- Bumper under the two sloping tubes of a pool cleaner: step edges must meet it and not the tubes. It also carries the ballast.
- Datum: the line midway between the tubes; s along it toward the hose, u across it, downward.
- Lower socket: slot 18.5 × 5.7 mm, 19 mm deep, at u 45, open upward at s 84.
- Upper socket: same slot at u 49.5, open downward at s 502.75.
- Both have a catch 3.5 mm inside the mouth. The strap must come out by hand, without tools.
- A hoop with a 166 mm inside radius surrounds it, with no spoke within 35° of it. The hoop leans: on the strap's side its ring lies at s 146, with its inside at u 160.
- Ballast: steel bar 22 × 50 mm, 0.15 kg, at u 123, s 192, nearly parallel to the tubes. It must stay dry; a separate cap closes over it from one side.
- Sun, chlorine; 30,000 a year.

HDPE takes knocks and bends without cracking, and in a UV-stabilised grade it bears the sun, so the strap is one HDPE moulding, 16 × 5.2 mm in section. It leaves the lower socket, swings out through the hoop, and slopes back to the upper one, clear of the tubes all the way.

Each end is a plug. A solid core 12 mm wide bears the bending. Two legs, 1.6 mm thick, are rooted near the plug's tip and run back to the mouth, so a pull drives their 1 mm barbs deeper in. Their ends stand out as tabs. Each leg has 1.6 mm of room beside the core, so finger and thumb can pinch the barbs free.

The ballast lies in a pod, 32 mm across and 92 mm long, of which the strap forms one half. Its rim is a closed land, so the cap can be welded on all round. The rim is moulded 0.6 mm higher than the finished seam, and a hot-plate weld melts this away. A rim that ended at the seam would have nothing to spare: if 0.6 mm melts off each half, they must close by 1.2 mm, but the bar has only 0.2 mm of play between its saddles and would hold them apart. The saddles themselves end at the seam, so that they don't meet before the rims have closed. The cap's designer is asked to raise the cap's rim by 0.6 mm too, and to end its saddles at the seam.

The mould parts on the strap's middle plane, and jaws form the plugs.

The part in CadQuery (millimetres):

```python
"""Strap. The bumper strap with the near half of the weight pod."""

import math
import cadquery as cq

DRAFT, BORE_DRAFT = 1, 0.5
COLLAR_AT, COLLAR_PITCH, COLLAR_RIB_T = 514, 9.5, 3.5
COLLAR_HALF = COLLAR_PITCH + COLLAR_RIB_T / 2
COLLAR_EYE = 49.5
STRAP_SECTION = (16, 5.2)
STRAP_FOOT, STRAP_SOCKET = (45, 84), 2 * COLLAR_PITCH
STRAP_TOP = (COLLAR_EYE, COLLAR_AT - COLLAR_HALF)
STRAP_BENDS = [((STRAP_FOOT[0], 98), 12), ((131, 98), 48), ((119, 246), 100), ((105, 310), 300), ((90, 472), 18), ((COLLAR_EYE, 479), 20)]
TANG_W, TANG_T, TANG_CORE_W, TANG_NECK = 18.4, 5.6, 12, 8  # over its legs; thick; its solid core, and how far that stands out of the socket
TANG_LEG, TANG_LEG_ROOT, TANG_TAB, TANG_SPLAY = 1.6, 15.5, 6.5, 0.8  # the legs: thick, rooted so deep, their pinch tabs so long and so splayed
TANG_BARB, TANG_CATCH, TANG_RAMP = 1, COLLAR_RIB_T, 3.2
POD_AT, POD_HALF, POD_R, POD_WALL = 192, 46, 16, 2.4
POD_CAP_HALF, POD_ROOM_HALF, POD_SCARF, SADDLE_AT = 41.5, 39, 45, 18
BALLAST_D = 22
WELD_MELT = 0.6  # the pod's rim is moulded so much higher than the finished seam; the hot-plate weld melts it away


def tan(angle):
    return math.tan(math.radians(angle))


def way(slope):
    """The direction in the plane of the tubes that rises at this angle."""
    return cq.Vector(math.cos(math.radians(slope)), 0, math.sin(math.radians(slope)))


def square_to(origin, slope):
    """The plane through origin whose normal rises at this angle."""
    return cq.Plane(origin=origin, xDir=way(slope - 90), normal=way(slope))


POD_RUN = cq.Vector(*STRAP_BENDS[2][0]) - cq.Vector(*STRAP_BENDS[1][0])
POD = square_to((STRAP_BENDS[1][0][0] + POD_RUN.x / POD_RUN.y * (POD_AT - STRAP_BENDS[1][0][1]), 0, POD_AT), math.degrees(math.atan2(POD_RUN.y, POD_RUN.x)))


def turned(points):
    """A solid of revolution about z from (radius, height) points."""
    return cq.Workplane("XZ").polyline(points).close().revolve(360, (0, 0, 0), (0, 1, 0))


def across(points, half, plane="XZ"):
    """A side view, drawn out to both sides with draft."""
    return cq.Workplane(plane).polyline(points).close().extrude(half, both=True, taper=DRAFT)


def strip_section(width, thick):
    """The strap's section: slightly crowned, with round edges. Its width lies along y."""
    edge = thick / 2 - width / 2 * tan(2)
    points = [(thick / 2, 0), (edge, width / 2), (-edge, width / 2), (-thick / 2, 0), (-edge, -width / 2), (edge, -width / 2)]
    return cq.Sketch().polygon([*points, points[0]]).vertices(">Y or <Y").fillet(2)


def bent_line(start, bends, end):
    """Straights and arcs in the xz plane; bends are (corner, radius)."""
    points = [start, *[corner for corner, _ in bends], end]
    line = cq.Workplane("XZ").moveTo(*start)
    for before, (corner, radius), after in zip(points, bends, points[2:]):
        corner = cq.Vector(*corner)
        back = (cq.Vector(*before) - corner).normalized()
        on = (cq.Vector(*after) - corner).normalized()
        reach = radius / math.tan(back.getAngle(on) / 2)
        arc_start, arc_end = corner + back * reach, corner + on * reach
        line = line.lineTo(arc_start.x, arc_start.y).tangentArcPoint((arc_end.x, arc_end.y), relative=False)
    return line.lineTo(*end).wire()


def egg(radius, half):
    """An ellipsoid about z."""
    return (
        cq.Workplane("XZ")
        .ellipseArc(radius, half, -90, 90, startAtCurrent=False)
        .close()
        .revolve(360, (0, 0, 0), (0, 1, 0))
        .rotate((0, 0, 0), (0, 0, 1), 30)
    )


def tang():
    """A solid plug along +z that bears the strap's bending. Two legs run back from its tip: a pull drives their barbs
    deeper in, and finger and thumb pinch their ends, which stand out of the socket, to free it."""
    edge, core, catch, end = TANG_W / 2, TANG_CORE_W / 2, TANG_CATCH + 0.1, STRAP_SOCKET - 0.1
    leg, tab = edge - TANG_LEG, edge + TANG_SPLAY
    side = [(core, -TANG_NECK), (core, TANG_LEG_ROOT), (leg, TANG_LEG_ROOT), (leg, -0.5), (tab - TANG_LEG, -TANG_TAB), (tab, -TANG_TAB), (edge, -0.5),
            (edge, catch), (edge + TANG_BARB, catch), (edge + TANG_BARB, catch + 0.5), (edge, catch + TANG_RAMP), (edge, end - 1), (edge - 1, end)]
    points = [*side, *[(-y, z) for y, z in reversed(side)]]
    outline = cq.Wire.makePolygon([cq.Vector(0, y, z) for y, z in points], close=True)
    outline = outline.fillet2D(0.7, [v for v in outline.Vertices() if abs(v.Z - TANG_LEG_ROOT) < 0.01])
    # the drafted outline at the flat faces keeps its corners sharp
    face = outline.offset2D(-TANG_T / 2 * tan(BORE_DRAFT), "intersection")[0]
    near, far = [cq.Solid.makeLoft([outline, face.moved(cq.Location((x, 0, 0)))]) for x in (-TANG_T / 2, TANG_T / 2)]
    return cq.Workplane(obj=near).union(cq.Workplane(obj=far))


def tab_room():
    """The notch in one edge of the strap, into which a leg's end is pinched."""
    core, edge = TANG_CORE_W / 2 - 0.1, STRAP_SECTION[0] / 2 + 0.5
    return across([(core, 1), (core, 0.5 - TANG_NECK), (edge, -TANG_NECK - 0.5), (edge, 1)], TANG_T, "YZ")


def pod_room():
    """The room for the ballast, with two saddles; it ends short of the cap's tips, so that the weld's land runs all round."""
    room = egg(POD_R - POD_WALL, POD_HALF - POD_WALL)
    r = BALLAST_D / 2 + 0.1
    for z in (SADDLE_AT, -SADDLE_AT):
        # the saddles end at the finished seam; only the rim stands higher
        room = room.cut(turned([(r, z - 0.6), (POD_R, z - 1.2), (POD_R, z + 1.2), (r, z + 0.6)]).cut(pod_span()))
    return room.intersect(cq.Workplane("XZ").rect(3 * POD_R, 2 * POD_ROOM_HALF).extrude(POD_R, both=True, taper=3))


def pod_span(far=POD_R + 1):
    """What lies beyond the pod's seam: this is flat along the pod, and rises through the strap in a scarf at each tip."""
    ends = [(y, POD_CAP_HALF + y / tan(POD_SCARF)) for y in (0, far)]
    return cq.Workplane("YZ").polyline([*ends[::-1], *[(y, -z) for y, z in ends]]).close().extrude(far, both=True)


def strap_with_pod():
    """The strap's bow and the whole weight pod, solid."""
    return (
        cq.Workplane("XY", origin=(STRAP_FOOT[0], 0, STRAP_FOOT[1]))
        .placeSketch(strip_section(*STRAP_SECTION))
        .sweep(bent_line(STRAP_FOOT, STRAP_BENDS, STRAP_TOP))
        .union(egg(POD_R, POD_HALF).val().moved(cq.Location(POD)))
    )


notch = tab_room()
plug = tang()
strap = strap_with_pod()
for end in (
    cq.Location((STRAP_FOOT[0], 0, STRAP_FOOT[1]), (1, 0, 0), 180),
    cq.Location((STRAP_TOP[0], 0, STRAP_TOP[1])),
):
    for room in (notch, notch.mirror("XZ")):
        strap = strap.cut(room.val().moved(end))
    strap = strap.union(plug.val().moved(end))
for room in (pod_span().translate((0, WELD_MELT, 0)), pod_room()):
    strap = strap.cut(room.val().moved(cq.Location(POD)))

result = strap
```
